Six uprights hold a light mesh fence around the front of a pallet magazine, which makes 360 a year. Each stands on the deck and carries a top rail 40 mm wide whose underside is 582 mm up; along the front and sides, a lower rail of the same width meets the uprights between 73 and 113 mm above the deck. A person leaning on the fence with 200 N puts about 21 N·m into the foot of each upright, and the fence is lifted off by hand for service.

The fence is lifted by hand, so the post should be light and still easy to weld to 40 mm rails. I use 40 × 40 × 1.5 mm square tube in mild steel, cut square at both ends to 582 mm. Its faces lie flush with the rails, so every joint is a straight weld and the mesh has a flat frame.

Bending is low. The section modulus is about 2.7 cm³, so 21 N·m gives 8 MPa. A thicker wall would only add weight.

The post has no holes: the rails are welded to it, and a separate foot takes the screw into the deck. That leaves a saw with a length stop as the only machine it needs. It is painted once the fence is welded.

The model, in FreeCAD:

```python
"""Fence post, drawn lying along x with its middle at the origin; either end can stand on the deck."""

import FreeCAD as App
import Part
from FreeCAD import Vector

DECK_Z = 743
FENCE = (40, 40, 1.5)  # outside width and height, wall thickness
FENCE_TOP = 1365


def rounded_bar(w, h, radius, length):
    """Solid bar along x about the origin, with its long edges rounded."""
    bar = Part.makeBox(length, w, h, Vector(-length / 2, -w / 2, -h / 2))
    long_edges = [e for e in bar.Edges if e.BoundBox.XLength > length / 2]
    return bar.makeFillet(radius, long_edges)


def tube(section, length):
    """Hollow section along x about the origin."""
    w, h, wall = section
    outer = rounded_bar(w, h, 2 * wall, length)
    inner = rounded_bar(w - 2 * wall, h - 2 * wall, wall, length)
    return outer.cut(inner)


length = FENCE_TOP - FENCE[1] - DECK_Z

result = tube(FENCE, length)
Part.show(result)
```
